Two of the three floats on a pond skimmer have an open tube that serves no hose. A plug closes each tube at the top and keeps dirt out.

- The hole is in a rigid plastic float. Datum: the flat seat round its mouth.
- From the seat down, the hole is 8.0 mm across, narrowing to 7.9 mm at 6 mm depth. There it steps out to 9.0 mm and stays open below.
- The seat lies in a round recess 14 mm across. The float's top slopes, so the recess is about 2.4 mm deep on one side and runs out to nothing on the other.
- It is pushed in by thumb, must stay in when knocked, and must come out again by hand.
- Sun, frost and pond water; no pressure.
- Needed: 60,000 a year.

The hole's step at 6 mm is a ready catch, so the plug needs no thread or glue. A soft part can pass the neck and spread behind it. I injection mould it in TPE, which needs no curing.

The stem is 8.4 mm across, 0.4 mm over the hole, and so fills it. A bead of 8.8 mm sits 6.3 mm down, just under the step, and a tapered end leads it in. A 4 mm hole, narrowing to 3.6 mm, runs from the top to 2 mm above the stem's end. It leaves a wall of 2.3 mm in the stem and 2.6 mm at the bead, which is squeezed by 0.9 mm on its way through. The hole ends only 0.1 mm below the bead, so the wall can't simply fold inward there: the top of the solid end, 8.7 mm across, is squeezed too, by 0.8 mm or about 10%, which a soft TPE takes.

The head is 13 mm across, to lie in the recess with 0.5 mm all round, and 5 mm high, so that fingers can grip it.

CAD program (FreeCAD, mm):

```python
"""Blanking plug."""

import math
import FreeCAD as App
import Part
from FreeCAD import Vector

DRAFT = 1
RIB_DRAFT = 0.6
PLAY = 0.3  # from the hole's step down to the bead
GRIP = 0.4  # interference of soft pieces in their seats, on the diameter
PORT_D = 8
HEAD_D, HEAD_H, HEAD_HOLE_D = 13, 5, 4
STEM_L, NECK_H = 9, 6
PLUG_BEAD_D = 8.8


def lean(height, angle=DRAFT):
    return abs(height) * math.tan(math.radians(angle))


def turned(points):
    """A profile of (radius, height), to revolve about z."""
    corners = [Vector(r, 0, z) for r, z in points]
    return Part.Face(Part.makePolygon(corners + corners[:1]))


def head_profile(grip, bead_d):
    """Outline of stem and head, from the stem's end up; z = 0 is the seat."""
    r, bead, catch = (PORT_D + grip) / 2, bead_d / 2, -NECK_H - PLAY
    return [(r - 0.8, -STEM_L), (bead, catch - 0.6), (bead, catch), (r - lean(catch, RIB_DRAFT), catch), (r, 0),
            (HEAD_D / 2, 0), (HEAD_D / 2 - lean(HEAD_H), HEAD_H - 0.4), (HEAD_D / 2 - 0.5, HEAD_H), (HEAD_HOLE_D / 2, HEAD_H)]


floor = 2 - STEM_L
profile = turned([(0, -STEM_L), *head_profile(GRIP, PLUG_BEAD_D), (HEAD_HOLE_D / 2 - lean(HEAD_H - floor), floor), (0, floor)])
plug = profile.revolve(Vector(0, 0, 0), Vector(0, 0, 1), 360)

result = plug
Part.show(result)
```
